Each folding arm of our drone is locked by an over-centre latch, and this is the pin that anchors it to the frame's bracket. There are four per machine, so 80,000 a year.

From the pin's middle, the bracket's two cheeks run from 32 to 37.5 mm on either side, with 14.1 mm bores in line. An M6 screw enters the pin at its middle, square to its length, and pulls with 1 kN while the latch is shut. Screwing it in or out sets the latch's tension. When the latch is opened, the screw swings through 38° and the pin turns with it in the bores. Nothing should stand out beyond the cheeks. The latch is worked by hand a few times a day, outdoors and wet, and every gram on the aircraft counts.

The pin is a beam loaded in the middle. Between cheek centres it spans 69.5 mm, so 1 kN gives 1,000 x 69.5 / 4 = 17.4 N m. The M6 hole removes the middle strip of the section exactly there. What remains has a second moment of about 636 mm⁴, and the stress is about 173 MPa.

7075-T6 carries that with a good margin at a third of steel's weight. It is anodised against wet and against wear in the bores.

The shape is plain bar work: 14 mm diameter, 75 mm long so that it ends flush with the cheeks, with 0.5 mm chamfers to start it in the bores. The cross hole is tapped right through, so the screw has the full 14 mm of thread to adjust in. With 0.1 mm of play the pin turns freely as the screw swings.

The part in CadQuery (millimetres):

```python
"""Latch pin."""

import cadquery as cq

CHEEK_OUT = 37.5
LATCH_PIN_D = 14

pin = (
    cq.Workplane("XY")
    .circle(LATCH_PIN_D / 2)
    .extrude(CHEEK_OUT, both=True)
    .edges("%CIRCLE")
    .chamfer(0.5)
    .cut(cq.Workplane("YZ").circle(6 / 2).extrude(LATCH_PIN_D, both=True))
)

result = pin
```
